We need the pin on which a sprung wheel arm swings, under a small indoor robot. 400 a year.

The arm hangs in a fork. Measured from the fork's middle, its cheeks run from 16.7 to 24 mm on each side, with reamed 10 mm holes. The arm has two acetal bushes of 10 mm bore and 10 mm length, centred 10 mm each side of the middle. The arm swings 5 degrees each way, all day, over joints and sills.

The wheel stands to one side of the arm, so hard braking at full travel puts a tilting moment of 13 N m across the two bushes, with 180 N of straight force besides. Floor water and disinfectant reach the pin. It must not creep out, and a technician must be able to draw it with hand tools.

The tilting moment sizes this pin. The cheeks' centres are 40.7 mm apart, so they answer 13 N m with about 320 N each, and the straight force adds 90 N. At a bush, 10.35 mm further in, 410 N bend the pin with 4.2 N m, or 43 MPa on a 10 mm shank. That is low for stainless 303, which also turns well and needs no coating that would wear off in the bushes.

The shank is 9.96 mm, so it slides into the reamed holes by hand. A 14 mm head, 2.5 mm thick, stops it on one side. On the other, a groove 8 mm in diameter and 1.1 mm wide takes a standard E-clip. The groove starts 48.2 mm from the head, so the clip sits just clear of the 48 mm fork. It lies outside the cheeks, where the pin isn't bent. The tip tapers to 8.4 mm to find the bushes. Everything but the head's end face is turned in one chucking.

CAD program (CadQuery, mm):

```python
"""Pivot pin. z = 0 is the underside of its head, on the fork's outer face, 24 mm from the fork's middle; the tip points to +z."""

import cadquery as cq

PIN_D = 10
BRACKET_W = 48


def spun(profile):
    """Revolves a closed list of (diameter, z) about z."""
    return cq.Workplane("XZ").polyline([(d / 2, z) for d, z in profile]).close().revolve(360, (0, 0), (0, 1))


PIN_GRIP = BRACKET_W + 0.2
PIN = [(13, -2.5), (14, -2), (14, 0), (PIN_D - 0.04, 0), (PIN_D - 0.04, PIN_GRIP + 3), (PIN_D - 1.6, PIN_GRIP + 4)]
PIN_GROOVE = (8, PIN_GRIP, 1.1)  # for an E-clip DIN 6799 8

d, z, w = PIN_GROOVE
pin = spun([(0, PIN[0][1]), *PIN, (0, PIN[-1][1])])
pin = pin.cut(spun([(d, z), (PIN_D, z), (PIN_D, z + w), (d, z + w)]))

result = pin
```
